- One-way valve inside a pool robot's debris basket: it opens upward when the pump draws, and shuts when the pump stops so that dirt stays in.
- Datum: the line of three fixing screws, 66 mm apart, 2.9 mm thread.
- The inlet's rim is level with the screws' seats. Its opening is 161 mm wide, from 9 to 37 mm behind the line. The rim's outside measures 165 mm and ends 40 mm behind.
- A steel strip, 168 × 10 × 1.5 mm, lies on top along the screws.
- The basket is 198 mm wide inside here, and its rear wall is 57 mm behind the line.
- Flow about 4 litres a second; leaves, grit and chlorinated water.
- 50,000 a year.

The flap should bend easily thousands of times and fall flat again, so it is its own hinge: a plain sheet of silicone, held along the front by the strip. A rigid door would need pins, and grit would jam them.

I make it 172 × 48 mm. That covers the whole rim, with about 3 mm over at each side and 2 mm at the rear, and still swings clear of the basket's walls.

The thickness is 1.5 mm. With a modulus of about 2.5 MPa, lifting the free edge 25 mm takes roughly 0.5 N, or 120 Pa over the opening, little for the pump to give up.

Three 3.2 mm holes pass the screws, and the corners have 3 mm radii. It is cut flat from sheet, so it needs no mould.

CAD program (CadQuery, mm):

```python
"""Inlet flap."""

import cadquery as cq

PLATE_CORNER = 3
INLET_Y = -66
INLET_HALF = 12
STRIP_SCREWS = (-66, 0, 66)
STRIP_X = 84
FLAP_Y = INLET_Y - 23
FLAP_T = 1.5

y0, y1 = -6, INLET_Y + INLET_HALF + 7 - FLAP_Y

result = (
    cq.Workplane("XY", origin=(0, y0, 0))
    .box(2 * (STRIP_X + 2), y1 - y0, FLAP_T, centered=(True, False, False))
    .edges("|Z")
    .fillet(PLATE_CORNER)
    .faces(">Z")
    .workplane(origin=(0, 0, 0))
    .pushPoints([(x, 0) for x in STRIP_SCREWS])
    .hole(3.2)
)
```
